A planetary gear sits on the front of a drive wheel and needs a cover that keeps its grease in and the dirt out. The cover turns with the wheel, at 125 rpm, close to the floor, and is seen from all sides.

Datum: the joint face on the ring gear, going forward.
- Joint face: 125 mm outside.
- Ring gear: a 103.9 mm pilot reaches 8 mm forward and carries a 100 × 2 O-ring at 4 mm. Beyond it the gear is 86 mm across, up to 36 mm.
- Motor shaft: ends at 43 mm.
- Eight M4 threads on a 118 mm circle, starting 4 mm behind the joint. The screws come from the front and also hold the ring gear.

No drive torque passes through the cover. Keep it within 130 mm diameter, for the floor, and 100 mm length. It should be light, and is taken off for service. Yearly need: 600.

With no torque to carry, the cover can be light: 6061 aluminium, turned from a sawn blank, inside first, then polished.

The bore is 104 mm over the pilot, with a lead-in of 0.6 × 1.5 mm so that the O-ring is not cut. From 24 mm on, the inside narrows along with the outside, so the wall stays between 4 and 6 mm and still clears the 86 mm gear by over 4 mm. The outside starts at 125 mm, flush with the joint, tapers by 19° a side and rounds with R33 into a 57 mm flat. It is 75 mm long.

The screw circle of 118 mm lies under the taper. Eight 10 mm pockets are therefore plunged from the front, down to 8 mm above the joint. That gives each 7 mm head a flat seat and keeps the screws short. The pockets leave 2 mm of metal to the bore, enough for a cover that carries no torque.

The model, in build123d:

```python
"""Cone. z = 0 is the front flat; z runs back to the joint face, the cone's base, at z = 75.

X_ sizes are stations along the wheel's axle, where the joint face is at X_TREAD.
"""

from math import acos, atan2, cos, degrees, radians, sin, tan
from typing import NamedTuple
from build123d import *

class Holes(NamedTuple):
    """Equal holes along z from a face: "drill", "ream", "tap", or "slot" for a dowel. A negative depth goes down."""
    kind: str
    d: float
    spots: list
    face: float
    depth: float
    blind: bool = False
    counterbore: tuple = ()  # diameter, depth
    countersink: float = 0


def polar(r, angle):
    return r * cos(radians(angle)), r * sin(radians(angle))


def ring_of(circle_d, count, first=0):
    return [polar(circle_d / 2, first + 360 * k / count) for k in range(count)]


DOWEL_FLOAT = 0.3
MOUTH = 0.3  # chamfer of tapped and reamed holes
DRILL_POINT = 140
PITCH = {3: 0.5, 4: 0.7, 5: 0.8, 6: 1, 8: 1.25, 16: 1.5}  # ISO 261; M16 is the fine thread
CLEARANCE = {3: 3.4, 4: 4.5, 5: 5.5, 6: 6.6, 8: 9}  # ISO 273
O_LEAD_IN = (0.6, 1.5)  # of the bore that an O-ring enters
X_CONE = -112
X_CREASE = -44.5
X_POCKET = -45
X_TREAD = -37
CONE_D, CONE_FLAT_D, CONE_TAPER, CONE_BLEND, CONE_PILOT = 125, 57, 19, 33, 104
CONE_ROOM = [(CONE_PILOT / 2, 24), (40, 58), (31, 69)]  # radius, depth from the base
CONE_CIRCLE = 118
POCKET_D = 10
CONE_SCREWS = ring_of(CONE_CIRCLE, 8)
CONE_L = X_TREAD - X_CONE
CONE_HOLES = [Holes("drill", CLEARANCE[4], CONE_SCREWS, X_POCKET - X_CONE, X_TREAD - X_POCKET)]
FOOT = (Align.CENTER, Align.CENTER, Align.MIN)


def half_section(points):
    with BuildSketch(Plane.XZ) as section:
        with BuildLine():
            Polyline(*points, close=True)
        make_face()
    return section.sketch


def pilot_drill(holes):
    """Diameter and full depth of the drill that opens these holes."""
    deep = abs(holes.depth)
    if holes.kind == "tap":
        return round(holes.d - PITCH[holes.d] + 0.001, 1), deep + 1.6 * PITCH[holes.d] * holes.blind
    return (round(holes.d - 0.2, 1), deep + 0.6 * holes.blind) if holes.kind in ("ream", "slot") else (holes.d, deep)


def mouth_d(holes):
    return holes.countersink or (holes.d + 2 * MOUTH if holes.kind != "drill" else 0)


def hole_shape(holes):
    """One hole, from its face at z = 0: counterbore or chamfer, barrel and drill point. A slot is drawn out along x."""
    r, deep, way = holes.d / 2, abs(holes.depth), holes.depth / abs(holes.depth)
    if holes.counterbore:
        points = [(holes.counterbore[0] / 2, 0), (holes.counterbore[0] / 2, holes.counterbore[1]), (r, holes.counterbore[1])]
    else:
        points = [(mouth_d(holes) / 2, 0), (r, mouth_d(holes) / 2 - r)] if mouth_d(holes) else [(r, 0)]
    drill_d, drill_deep = pilot_drill(holes)
    if holes.blind:
        points += [(r, deep), (drill_d / 2, deep), (drill_d / 2, drill_deep), (0, drill_deep + drill_d / 2 / tan(radians(DRILL_POINT / 2)))]
    else:
        points += [(r, deep), (0, deep)]
    with BuildPart() as hole:
        revolve(half_section([(0, 0)] + [(x, way * z) for x, z in points]), Axis.Z)
        if holes.kind == "slot":
            with BuildSketch():
                SlotCenterToCenter(DOWEL_FLOAT, holes.d)
            extrude(amount=holes.depth)
            for z, width in ((0, mouth_d(holes)), (way * MOUTH, holes.d)):
                with BuildSketch(Plane.XY.offset(z)):
                    SlotCenterToCenter(DOWEL_FLOAT, width)
            loft(ruled=True)
    return hole.part


def drill(hole_sets, plane=Plane.XY):
    for holes in hole_sets:
        shape = hole_shape(holes)
        with Locations(*[plane.location * Pos(x, y, holes.face) * Rot(0, 0, degrees(atan2(y, x)) if holes.kind == "slot" else 0) for x, y in holes.spots]):
            add(shape, mode=Mode.SUBTRACT)


def cone_points():
    """Edge of the flat, end of the blend, the blend's centre and the crease, as (radius, z)."""
    taper, crease = radians(CONE_TAPER), (CONE_D / 2, X_CREASE - X_CONE)
    gap = (crease[0] - CONE_FLAT_D / 2) * cos(taper) - crease[1] * sin(taper)  # from the flat's edge to the taper
    turn = taper + acos(1 - gap / CONE_BLEND)
    centre = (CONE_FLAT_D / 2 - CONE_BLEND * cos(turn), CONE_BLEND * sin(turn))
    return (CONE_FLAT_D / 2, 0), (centre[0] + CONE_BLEND * cos(taper), centre[1] - CONE_BLEND * sin(taper)), centre, crease


def o_ring_mouth(d, z):
    return [(d / 2 + O_LEAD_IN[0], z), (d / 2, z - O_LEAD_IN[1])]


def cone_inside():
    return o_ring_mouth(CONE_PILOT, CONE_L) + [(r, CONE_L - deep) for r, deep in CONE_ROOM] + [(0, CONE_L - CONE_ROOM[-1][1])]


flat, blend, _, crease = cone_points()
with BuildPart() as cone:
    with BuildSketch(Plane.XZ):
        with BuildLine():
            RadiusArc(flat, blend, -CONE_BLEND)
            Polyline(blend, crease, (CONE_D / 2, CONE_L), *cone_inside(), (0, 0), flat)
        make_face()
    revolve(axis=Axis.Z)
    with Locations(*CONE_SCREWS):
        Cylinder(POCKET_D / 2, X_POCKET - X_CONE, align=FOOT, mode=Mode.SUBTRACT)
    drill(CONE_HOLES)

result = cone.part
```
